A robot parks its tools by sliding them into a slotted steel fork and letting them down over two pins. Before they go down, something must stop them in the right place. Datum: the centre of a parked tool; the tool comes in along the slot.

- The tool's leading rim is round, 63 mm across, and reaches below the fork's sheet.
- The pins are tapered and find their notches from 1.1 mm off. Once seated, they leave the tool 0.1 mm of play each way.
- The fork's sheet has two 5.5 mm holes, 51 mm past the centre, 15 mm to each side of the slot's line. The slot ends 33.5 mm past the centre.
- Tools as long as 200 mm pass beneath, from 15 mm under the sheet.
- An arm that goes too far pushes with up to 300 N.
- Bare metal, wiped clean, no paint to chip.
- Four on each rack; a few racks a year.

The rim needs a hard edge just under the fork, and little else. A flat plate of stainless 304, laser-cut to 30 x 50 mm and 3 mm thick, gives it. It needs no coating; tumbling takes off the burr.

Bolted under the sheet, its front edge lies 31.8 mm past the centre. The rim's radius is 31.5 mm, so as drawn a tool stops at most 0.3 mm beyond its place. The edge stands 1.7 mm out past the slot's end, so the tool never strikes the thin fork.

Two 5.5 mm holes take M5 screws. Their play in plate and fork can shift the stop by 0.5 mm either way. Shifted towards the tool, it would hold the rim 0.2 mm short, and the tool would jam on its pins, which give only 0.1 mm. So the stop is pushed back from the slot, as far as its holes allow, while the screws are tightened. A tool then stops at most 0.8 mm beyond its place, which the tapered pins still catch, and the edge still stands 1.2 mm out past the slot's end. The 300 N push divides between two screws, 150 N each, and their clamping holds that by friction.

With nuts and screw ends it hangs 10.5 mm below the sheet, clear of passing tools.

The part in CadQuery (millimetres):

```python
"""Dock stop."""

import cadquery as cq

CLEAR = {2: 2.4, 2.5: 2.9, 3: 3.4, 4: 4.5, 5: 5.5, 6: 6.6, 8: 9}
ISO_RIM = 31.5
DOCK_X = 203
DOCK_STOP = (30, 50, 3)
STOP_SCREWS = (152, 30)


def make_dock_stop():
    """Under the fork; it stops a tool plate with its notches over the pins.

    The origin is the middle of the fork, which has a slot at each end, at the height of the stop's underside.
    The parked tool's centre is at X = 203, and the tool comes in towards -X. The two holes at -X miss this plate: they are the opposite stop's.
    """
    return (
        cq.Workplane("XY")
        .box(*DOCK_STOP, centered=(True, True, False))
        .translate((DOCK_X - ISO_RIM - 0.3 - DOCK_STOP[0] / 2, 0, 0))
        .faces(">Z")
        .workplane(origin=(0, 0, 0))
        .rarray(2 * STOP_SCREWS[0], STOP_SCREWS[1], 2, 2)
        .hole(CLEAR[5])
    )


result = make_dock_stop()
```
